Two clamp screws press a turning tool down in a lathe tool holder. Design what goes between them and the tool, so that turning tips don't drag the tool and the load is spread.

Measure x forward from the turret face and y outward from the slot's back wall. The M8 screws, with 5.5 mm flat points to ISO 4026, stand at x 9 and 51, y 8.5, and push with up to 16 kN each. An M4 screw at x 30, y 8.5 carries the part from above; it reaches 4 mm in, must tighten there and must never touch the tool. A spring lifts it with 2 N.

The jaw above ends at x 60. There are 9 mm between tool and roof, of which 2 must stay free for loading. The slot is 18 mm deep; 1 mm proud of its open side is allowed. The turret face must not be touched. Coolant and chips are everywhere. 3,000 a year.

A flat strip does this, sawn from C45 bar. Each screw tip presses 16 kN on 24 mm², about 670 MPa, which is above the yield point of soft C45, so the strip is hardened to 45 HRC and then blackened.

It is 6 mm thick, which leaves 3 mm of lift over the tool. At 59 mm long it ends level with the jaw and 1 mm clear of the turret face. At 18 mm wide, with 0.2 mm of play at the back wall, it covers the slot's depth, and the wall keeps it from turning.

The M4 thread is 29 mm from the rear end and 8.3 from the back edge. It is cut only 5.1 mm deep, with just the 3.3 mm core hole going on through. The screw therefore jams in the thread's run-out and its tip stays about 2 mm above the clamping face. The edges of both faces are chamfered 0.4 mm, and six fine grooves cross the front end.

The part in OpenSCAD (millimetres):

```openscad
// Pressure plate. Origin: the top face's rear corner at the back wall.

$fn = 96;

JAW_L = 60;
WALL_Y = 17;  // this and SCREW_Y are measured from the holder's axis, not from the back wall
SCREW_Y = 25.5;
STRIP_W = 18;
STRIP_EDGE = 0.4;
PLAY = 0.2;
PLATE_T = 6;
REAR_GAP = 1;  // the plate keeps off the turret's face
GROOVES = 6;  // across the plate's front end
GROOVE_PITCH = 0.8;
RIB_GAP = 0.4;
RIB_H = 0.25;
CAP_D = 4;
PLATE_MOUTH = 4.4;
PLATE_THREAD = 5.1;
PLATE_CORE = 3.3;
PLATE_L = JAW_L - REAR_GAP;
PLATE_X = JAW_L / 2;
HOLE_Y = SCREW_Y - WALL_Y - PLAY;

eps = 0.01;

// Block with its top and bottom edges chamfered
module blank() {
    hull() {
        translate([0, 0, -PLATE_T + STRIP_EDGE])
            cube([PLATE_L, STRIP_W, PLATE_T - 2 * STRIP_EDGE]);
        translate([STRIP_EDGE, STRIP_EDGE, -PLATE_T])
            cube([PLATE_L - 2 * STRIP_EDGE, STRIP_W - 2 * STRIP_EDGE, PLATE_T]);
    }
}

module grooves() {
    for (i = [0 : GROOVES - 1])
        translate([PLATE_L - RIB_H, -eps,
                   -PLATE_T / 2 + (i - (GROOVES - 1) / 2) * GROOVE_PITCH - RIB_GAP / 2])
            cube([2 * RIB_H, STRIP_W + 2 * eps, RIB_GAP]);
}

// Threaded hole with a 90 degree mouth, open to the core below
module screw_hole() {
    mouth_h = (PLATE_MOUTH - CAP_D) / 2;

    translate([0, 0, -mouth_h])
        cylinder(h = mouth_h + eps, r1 = CAP_D / 2, r2 = PLATE_MOUTH / 2 + eps);
    translate([0, 0, -PLATE_THREAD])
        cylinder(h = PLATE_THREAD, d = CAP_D);
    translate([0, 0, -PLATE_T - eps])
        cylinder(h = PLATE_T, d = PLATE_CORE);
}

difference() {
    blank();
    grooves();
    translate([PLATE_X - REAR_GAP, HOLE_Y, 0])
        screw_hole();
}
```
